Under a drone's body, one piece must clamp the plastic lower shell against four M4 posts, steady the heels of both leg brackets and hold up the front of the equipment rack. With x right and y aft of the centre, the posts stand at (±88, -60) and (±88, 100), and the heels take M4 at (±124.5, -107) and (±124.5, -73). Between each heel's two screws stands the leg's socket, 24 mm wide, which reaches in to x = ±129.93 at the level of the shell's underside. Two switches with M6 bushes sit at (±85, -140). The rack's links bolt on with M4 at x = ±100, 11 mm below the shell, against an upright face at y = -215, and bring about 25 N each in a hard landing. Right under that face stand two tabs of the rack's front, at x = ±48, with their tops 16.2 mm below the shell. Batteries slide through a bay 128 mm wide, from y = -185 to the rear, which must stay open. Sixty are made a year.

The piece needs a level face for the shell and an upright one for the links, so one folded sheet does both. It is laser-cut from 2.28 mm 5052, which takes a 2.5 mm inside radius; 7075-T6 would be likely to crack there.

The plan is a U, open to the rear. Its inner edges start 68 mm from the middle, 4 mm clear of the bay. The arms are 40 mm wide at the front and taper to 24 mm at their rear ends, where only one screw is left to hold. They widen to x = ±129 at the leg brackets, to reach the heel screws. At ±130, where the flange ends, the plate's top edge would run 0.07 mm into each leg's socket; ±129 clears the sockets by 0.9 mm and leaves 2.25 mm of sheet outside the heel holes.

The front flange is 16 mm deep and runs the full 260 mm, which stiffens the bridge of the U. Its link holes are drilled after bending, so the bend's tolerance doesn't shift them.

The model, in CadQuery:

```python
"""Belly plate. x and y are measured from the drone's centre, z up from the ground; the shell's underside is at z = 427."""

import math
import cadquery as cq

LEFT = (-1, 0, 0)
BACK = (0, 1, 0)
CLEAR = {3: 3.4, 4: 4.5, 5: 5.5, 6: 6.6, 8: 8.5}


def grid(xs, ys):
    return [(x, y) for x in xs for y in ys]


def both(value):
    return (-value, value)


KEEL_Z = 427
BAY_FRONT = -185
BELLY_POSTS = grid(both(88), (-60, 100))
LEG_X = 148
LEG_Y = -90
BRACKET_FEET = grid((-23.5,), both(17))
SHEET_T = 2.28
SHEET_R = 2.5
RACK_Y = -215
BELLY_HALF, BELLY_FLANGE, BELLY_ARM, BELLY_END = 130, 16, (68, 108), 112
BELLY_SIDE = 129  # half width at the leg brackets, 0.9 clear of the legs' sockets
SWITCH_AT = grid(both(85), (-140,))
SWITCH_THREAD = 6
LINK_X = 100
LINK_Z = (388, 416)
BELLY_HOLES = [(x, LINK_Z[1]) for x in both(LINK_X)]


def bend_section(plane, t, r, leg):
    """The section of a bend and its flange: the heel at the origin, the base toward +x, the flange toward +y."""
    c = r + t
    outer_mid = c - c * math.sqrt(0.5)
    inner_mid = c - r * math.sqrt(0.5)
    return (
        cq.Workplane(plane)
        .moveTo(t, leg)
        .lineTo(0, leg)
        .lineTo(0, c)
        .threePointArc((outer_mid, outer_mid), (c, 0))
        .lineTo(c, t)
        .threePointArc((inner_mid, inner_mid), (t, c))
        .close()
    )


def at_legs(points):
    return [(s * (LEG_X + x), LEG_Y + y) for s in (1, -1) for x, y in points]


BELLY_FEET = at_legs(BRACKET_FEET)


def belly_plate():
    inner, outer = BELLY_ARM
    half = [
        (BELLY_HALF, RACK_Y + SHEET_T + SHEET_R),
        (BELLY_HALF, BAY_FRONT - 10),
        (outer, BAY_FRONT + 20),
        (outer, LEG_Y - 40),
        (BELLY_SIDE, LEG_Y - 26),
        (BELLY_SIDE, LEG_Y + 26),
        (outer, LEG_Y + 46),
        (outer - 8, BELLY_END),
        (inner + 8, BELLY_END),
        (inner, LEG_Y + 46),
        (inner, BAY_FRONT - 2),
    ]
    return (
        cq.Workplane("XY", origin=(0, 0, KEEL_Z))
        .polyline(half + [(-x, y) for x, y in half[::-1]])
        .close()
        .extrude(-SHEET_T)
        .edges("|Z")
        .filter(lambda e: e.Center().y > BAY_FRONT - 20)
        .fillet(5)
        .pushPoints(BELLY_POSTS + BELLY_FEET)
        .hole(CLEAR[4])
        .pushPoints(SWITCH_AT)
        .hole(SWITCH_THREAD + 0.3)
    )


flange = bend_section(
    cq.Plane(origin=(0, RACK_Y, KEEL_Z), xDir=BACK, normal=LEFT), SHEET_T, SHEET_R, BELLY_FLANGE
).extrude(BELLY_HALF, both=True)

link_holes = (
    cq.Workplane("XZ", origin=(0, RACK_Y, 0))
    .pushPoints(BELLY_HOLES)
    .circle(CLEAR[4] / 2)
    .extrude(-SHEET_T)
)

result = belly_plate().union(flange).cut(link_holes)
```
